Behind a robot's chest screen, brackets and cables cross from the body to the screen's back. Cover them. Datum: floor under the robot's centre, y forward, z up, mm.
- The screen's back is flat about the point y 131, z 1,076, and leans back 30 degrees.
- M4 screws, square to that flat, lie on a 100 x 100 square round the point. They clamp the brackets to the screen with this part in between, so it needs an even thickness there, 2.5.
- The screen's plug comes through at the point, in a 36 mm hole. A moulding mark on the flat, 36 below the point along the slope, needs 12 mm of room.
- The brackets stay within x ±67 and z 1,017 to 1,128.
- At x 0, the body's skin slopes back from about y 139 at z 890 to y 65 at z 1,150. It also curves back toward the sides: at x ±135 and z 1,070 it lies at y 62. Its opening follows this part's rear edge, 1 mm clear all round. This part's rear edge should be hidden behind the skin.
- A hand leaning on a screen corner presses about 210 N at one screw.
- Wiped daily. Annual quantity 600.

I make this a rounded hood with a slanted flat, injection moulded in black ABS with a 2.5 mm wall. It is curved all over and seen from the front, and the flat must keep its thickness, which forming wouldn't guarantee.

The hood is about 283 mm wide at the rear and narrows forward, so it leaves the mould along y. Its rear edge lies at y 45, some 20 mm inside the skin at the top, 17 at the upper sides and more below. Flat and wall meet inside in a 1.25 mm fillet.

The four screw holes are 7.5 mm and run along the draw, not along the screws. At 30 degrees through 2.5 mm they still leave over 7 mm for an M4 screw, and the mould needs no slides. The plug's hole is 40 mm, and a 12 mm hole clears the moulding mark.

Under 210 N, a ring 15 mm across round a hole sees under 2 MPa. Tightening presses harder: at 1 N m an M4 screw pulls about 1,250 N, which adds 10 MPa. ABS yields near 40 MPa, so it bears both. The clamp still passes through plastic, which can creep, so the screws need thread locker.

The part in build123d (millimetres):

```python
"""Chest cowl. Flat and wall meet inside in a fillet of half the wall.
y runs forward, and z = 0 lies 1,020 over the floor. Only SCREEN is given from the floor, with y backward; it is turned and lowered to suit."""

import math
from bisect import bisect
from itertools import accumulate
from build123d import *

X = Vector(1, 0, 0)
Y = Vector(0, 1, 0)
SIDES = (1, -1)  # left, right
MOULDED = 2.5
SPRUE_ROOM = 12
SCREEN_AT, SCREEN_LEAN = (0, -170, 1098), 30
SCREEN_DEEP = 45
VESA = 100  # VESA MIS-D 100, M4
SCREEN_SPRUE = (0, -36)  # on the back's flat, under the cowl
COWL = [(0, 30, 0, 142, 129, 2.4, 0), (0, 135, 0, 137, 124, 2.4, 0), (0, 170, 0, 129, 115, 2.4, 0), (0, 200, 0, 104, 88, 2.3, 0), (0, 214, 0, 76, 60, 2.2, 0)]
COWL_Z, COWL_RIM = 1020, 45


def square(pitch):
    return [(s * pitch / 2, t * pitch / 2) for s in SIDES for t in (-1, 1)]


def slab(x0, x1, y0, y1, z0, z1):
    return Solid.make_box(x1 - x0, y1 - y0, z1 - z0, Plane((x0, y0, z0)))


def drill(points, way, d, depth):
    """Holes in the piece being built, from each point along way."""
    add([Solid.make_cylinder(d / 2, depth, Plane(p, z_dir=way)) for p in points], mode=Mode.SUBTRACT)


def stations(ribs):
    return [0, *accumulate(math.dist(a[:2], b[:2]) for a, b in zip(ribs, ribs[1:]))]


def rib_at(ribs, s):
    """The rib at distance s along a smooth curve through ribs, which never overshoots them."""
    run = stations(ribs)
    rates = [[(q - p) / (s1 - s0) for p, q in zip(a, b)] for a, b, s0, s1 in zip(ribs, ribs[1:], run, run[1:])]
    inner = [[2 * p * q / (p + q) if p * q > 0 else 0 for p, q in zip(a, b)] for a, b in zip(rates, rates[1:])]
    end = lambda rate, beside: [p + (p - q) / 2 for p, q in zip(rate, beside)]
    slopes = [end(rates[0], inner[0]), *inner, end(rates[-1], inner[-1])] if inner else rates * 2
    k = min(max(bisect(run, s) - 1, 0), len(ribs) - 2)
    h = run[k + 1] - run[k]
    t = (s - run[k]) / h
    return [(1 + 2 * t) * (1 - t) ** 2 * a + t * (1 - t) ** 2 * h * p + t * t * (3 - 2 * t) * b + t * t * (t - 1) * h * q for a, b, p, q in zip(ribs[k], ribs[k + 1], slopes[k], slopes[k + 1])]


def on_rib(rib, angle, draft=0.0, shrink=0.0, rake=0.0):
    """The point of a rib's superellipse at that angle. The flanks lean in by draft; rake tips the rib over."""
    x, y, turn, w, h, n, egg = rib
    c, s = math.cos(angle), math.sin(angle)
    r = (abs(c) ** n + abs(s) ** n) ** (-1 / n)
    high = (h - shrink) * r * s * (1 - egg * r * c)
    across = (w - shrink - high * math.tan(math.radians(draft))) * r * c
    return Vector(across, rake * high, high).rotate(Axis.Z, turn) + Vector(x, y, 0)


def skin(ribs, inset=0.0, ends=(0, 0), draft=0.0, step=30):
    """A smooth body through ribs, lying inset under their surface. With draft it is the half above the parting (and a little below), else whole.
    ends: the radius with which each end is rounded to a small flat, or 0 for an end that is cut off later."""
    length = stations(ribs)[-1]
    count = max(round((length - sum(ends)) / step), 3)
    rake = math.tan(math.radians(draft))
    arc = [math.radians(a) for a in (15, 30, 45, 60, 75, 90)]
    marks = [(ends[0] * (1 - math.sin(a)), ends[0] * (1 - math.cos(a)), rake * (1 - math.cos(a))) for a in arc[::-1] if ends[0]]
    marks += [(ends[0] + (length - sum(ends)) * k / count, 0, 0) for k in range(count + 1)]
    marks += [(length - ends[1] * (1 - math.sin(a)), ends[1] * (1 - math.cos(a)), -rake * (1 - math.cos(a))) for a in arc if ends[1]]
    angles = [-0.1 + (math.pi + 0.2) * k / 24 for k in range(25)] if draft else [2 * math.pi * (k + 0.5) / 40 for k in range(40)]
    cuts = [(rib_at(ribs, s), shrink, tip) for s, shrink, tip in marks]
    grid = [[on_rib(rib, a, draft, shrink, tip) for a in angles] for rib, shrink, tip in cuts]
    wires = []
    for i, (rib, shrink, tip) in enumerate(cuts):
        flat = Vector(0, 1, -tip).normalized().rotate(Axis.Z, rib[2])
        points = []
        for j, (a, p) in enumerate(zip(angles, grid[i])):
            column = [row[j] for row in grid[max(i - 1, 0):i + 2]]
            steps = [q - o for o, q in zip(column, column[1:])]
            ahead = sum((s / s.length ** 2 for s in steps), Vector())
            normal = ahead.cross(on_rib(rib, a + 0.001, draft, shrink, tip) - p).normalized()
            if i in (0, len(cuts) - 1):
                level = normal - flat * normal.dot(flat)
                normal = (flat if i else -flat) if ends[i > 0] else level / level.length ** 2
            points.append(p - normal * inset)
        edge = Edge.make_spline(points, periodic=not draft, parameters=list(range(len(points) + (not draft))))
        wires.append(Wire([edge, Edge.make_line(points[-1], points[0])] if draft else [edge]))
    return Solid.make_loft(wires)


SCREEN = Plane(SCREEN_AT, X, Vector(0, -1, 0).rotate(Axis.X, -SCREEN_LEAN))


def cowl_body(inset):
    """y runs forward; the cowl's flat lies on the screen's back."""
    flat = Plane(Pos(0, 0, -COWL_Z) * Rot(0, 0, 180) * SCREEN.offset(-SCREEN_DEEP - inset).location)
    return skin(COWL, inset, (0, 10), step=12).split(flat, keep=Keep.BOTTOM)


to_cowl = Pos(0, 0, -COWL_Z) * Rot(0, 0, 180) * SCREEN.offset(-SCREEN_DEEP - MOULDED / 2).location
room = cowl_body(MOULDED)
flat = room.faces().filter_by(Plane(to_cowl))[0]
with BuildPart() as cowl:
    add(cowl_body(0))
    add(slab(-200, 200, COWL_RIM, 300, -200, 200), mode=Mode.INTERSECT)
    add(room.fillet(MOULDED / 2, flat.edges()), mode=Mode.SUBTRACT)
    drill([(to_cowl * Pos(x, y)).position + Y * 10 for x, y in square(VESA)], -Y, 7.5, 20)
    drill([to_cowl.position + Y * 20], -Y, 40, 40)
    drill([(to_cowl * Pos(*SCREEN_SPRUE)).position + Y * 10], -Y, SPRUE_ROOM, 20)

result = cowl.part
```
